If a limit switch fails, something solid must end the tilt of our positioner's cradle. Please design the fixed half of that stop, one per machine, 120 a year.

It is welded to the inner face of a 12 mm arm plate; take that face as datum. The cradle's side moves past 101 mm away. Two pins of 40 mm diameter stand out of it by 20 mm, so their ends are 81 mm from the arm. They travel on a radius of 260 mm about the tilt axis, and one arrives from each side. Each must touch when its centre is 50 mm to the side of the radial line on which your piece stands.

The motor is cut off at 4,000 N m. At full tilt, 120°, the 600 kg load, whose centre is 315 mm from the axis, pushes the same way with 1,600 N m more. On the lever of 255 mm at contact, the two make 22 kN at the pin. The arm is stiff in its own plane but weak against local bending.

The force acts 88 mm from a thin plate, so the foot matters more than the tip. I make the stop a flat gusset of 20 mm S355, laser-cut, standing edge-on to the pins so that they load it in its own plane.

It is 96 mm high. That overlaps the pins by 15 mm and clears the cradle by 5 mm. The nose is 60 mm wide: half of it plus the pin's 20 mm radius gives the 50 mm at contact. Below the nose the sides spread to a foot 210 mm long, which shares the 1.95 kN m out along the arm.

The most stressed section is the root of the nose, 14.5 mm below the middle of the contact: 22,000 × 14.5 / 12,000 = 27 MPa. The shape is symmetrical, so it serves both ends of the tilt.

The part in build123d (millimetres):

```python
"""Stop bar."""

from build123d import *

TRACK = 463  # from the machine's middle to the middle of the arm's sleeve
ARM_T = 12
SLEEVE_W = 130
ARM_X = TRACK - SLEEVE_W / 2 - ARM_T
STOP_X = 290
STOP_NOSE = 60
STOP_NOSE_H = 22
STOP_FOOT = 210
STOP_FOOT_H = 20
STOP_T = 20

high = ARM_X - STOP_X
half = [(STOP_FOOT / 2, 0), (STOP_FOOT / 2, STOP_FOOT_H), (STOP_NOSE / 2, high - STOP_NOSE_H), (STOP_NOSE / 2, high)]
with BuildPart() as bar:
    with BuildSketch():
        Polygon(*half, *[(-x, y) for x, y in half[::-1]], align=None)
    extrude(amount=STOP_T / 2, both=True)

result = bar.part
```
